A wrist joint's motor needs a part that turns at 3,030 rpm with up to 0.8 Nm, round a slowly turning wire tube of 13 mm. From the front bearing's front face toward the rear it carries: a gear's wave generator (bore 16 H7, two lugs 2.9 mm wide and 2 mm high) from its stop at −26 to −15.5 mm; a 17 mm lip seal from −4 to −1 mm; two 17 × 26 × 5 mm bearings at 0 and 26 mm; a rotor of 20 mm bore from 9 to 22 mm; a brake collar of 17.05 mm bore from 31 to 34 mm; a loose brake star up to 36.5 mm; a clutch plate with two 2.8 mm tabs at 37 mm; a nut M17 × 0.5 from 38.7 to 41.1 mm, adjustable by 0.5 mm; and an encoder ring resting on the shaft's end at 41.5 mm. Yearly need: 9,000.

Everything must slide on from one end or the other, so the diameters fall both ways from a 23 mm shoulder that stops the rotor. The rotor's seat is 19.96 mm, for adhesive. The bearings press onto 17.01 mm seats and stop on steps.

The front bearing has to pass the seal's track without scratching it, so the track is 16.9 mm. The wave generator's seat is 15.96 mm. A 3 mm slot across the front end, 2.5 mm deep, takes its lugs. A second slot, 5 mm deep across the rear end, drives the clutch plate and cuts through the thread.

The bore is 14 mm, which leaves 0.5 mm round the wire tube and a 0.98 mm wall at the front. There, behind the slot, 0.8 Nm gives only about 2.5 MPa of shear.

The thin wall, fine thread and seal track call for 42CrMo4: turned, slotted, induction hardened and ground.

CAD program (CadQuery, mm):

```python
"""Small motor shaft. z runs toward the rear; the front bearing's front face, from which the brief measures, lies at z = -18."""

import cadquery as cq

LEAD_IN = 0.4
SLIP = 0.04
BEARING_FIT = 0.01
GEAR_RECESS = 1
TRACK_RELIEF, GENERATOR_STOP = 0.1, 2  # the seal's track lies at the small end of h11, so that the bearing passes clear of it
STAR_GAP = 1
STAR_T = 2
FACING_T = 0.5
PRESSURE_T = 0.8
CLUTCH_H = 0.9
NUT_PITCH = 0.5
NUT_TRAVEL = 0.5
SLOT_W = 3
LUG_SLOT_L = 2.5
SHAFT_END, BOARD_GAP = 8, 14  # above the bearing plate
LOWER_POST = 18


class Module:
    """The sizes of one joint module. Its axis is z, with the output below and the cap above; its port looks along +x."""

    def __init__(self, d, out, rim_t, gear_l, spline_t, journal, shaft_d, shaft_bore, bearing_w, seal_w, generator_bore,
                 stack_at, plate_at, plate_t, plate_sunk):
        self.d = d
        self.journal, self.shaft_d, self.shaft_bore = journal, shaft_d, shaft_bore
        self.generator_bore = generator_bore
        self.stack_at = stack_at
        self.rim_top = rim_t - out
        self.gear_face = self.rim_top - GEAR_RECESS
        self.generator_top = self.gear_face + 2 * spline_t + 0.5
        self.gear_back = self.gear_face + gear_l
        self.seal_floor = self.gear_back + seal_w + 0.5
        self.front_bearing = self.seal_floor + 1
        self.hub_top = self.front_bearing + bearing_w
        self.rear_bearing = plate_at - plate_sunk
        self.plate_top = plate_at + plate_t + LOWER_POST - BOARD_GAP
        self.star_at = self.plate_top + STAR_GAP
        self.star_top = self.star_at + STAR_T
        self.pressure_at = self.star_top + FACING_T
        self.nut_at = self.pressure_at + PRESSURE_T + CLUTCH_H
        self.thread_at = self.nut_at - NUT_TRAVEL
        self.shaft_start, self.shaft_end = self.gear_face + GENERATOR_STOP, self.plate_top + SHAFT_END


SMALL = Module(
    d=75, out=47.5,
    rim_t=2.5,
    gear_l=23.5, spline_t=6,
    journal=17, shaft_d=20, shaft_bore=14, bearing_w=5, seal_w=3, generator_bore=16,
    stack_at=-9,
    plate_at=9, plate_t=2.5, plate_sunk=1)


def corners(profile):
    """The (radius, z) points of a closed profile of (diameter, z) or (diameter, z, chamfer)."""
    points, result = [cq.Vector(p[0] / 2, p[1]) for p in profile], []
    for k, point in enumerate(points):
        if len(profile[k]) > 2:
            result += [point + (other - point).normalized() * profile[k][2] for other in (points[k - 1], points[(k + 1) % len(points)])]
        else:
            result.append(point)
    return [(p.x, p.y) for p in result]


def section(profile):
    """The half section of a turned piece."""
    return cq.Workplane("XZ").polyline(corners(profile)).close()


def shaft_steps(j):
    """The shaft steps up from the wave generator's seat to the seal's track, and again to the bearings' journals."""
    return j.generator_bore - SLIP, j.journal - TRACK_RELIEF, j.journal + BEARING_FIT


def motor_shaft_profile(j):
    start, end = j.shaft_start, j.shaft_end
    hub, track, seat = shaft_steps(j)
    return [(j.shaft_bore, start, 0.2), (hub, start, 0.3), (hub, j.generator_top + 0.5), (track, j.generator_top + 3), (track, j.seal_floor), (seat, j.seal_floor + 0.5),
            (seat, j.hub_top), (j.shaft_d, j.hub_top), (j.shaft_d, j.stack_at - 2),
            (j.shaft_d + 3, j.stack_at - 2), (j.shaft_d + 3, j.stack_at), (j.shaft_d - SLIP, j.stack_at), (j.shaft_d - SLIP, j.rear_bearing, 0.3), (seat, j.rear_bearing),
            (seat, j.thread_at - NUT_PITCH), (j.journal, j.thread_at), (j.journal, end, LEAD_IN), (j.shaft_bore, end, 0.2)]


j = SMALL

piece = section(motor_shaft_profile(j)).revolve(360, (0, 0, 0), (0, 1, 0))
for floor, end in ((j.shaft_start + LUG_SLOT_L, j.shaft_start), (j.star_top, j.shaft_end)):
    slot = cq.Workplane("XY").workplane(offset=floor).rect(SLOT_W, j.d).extrude(end - floor)
    piece = piece.cut(slot)

result = piece
```
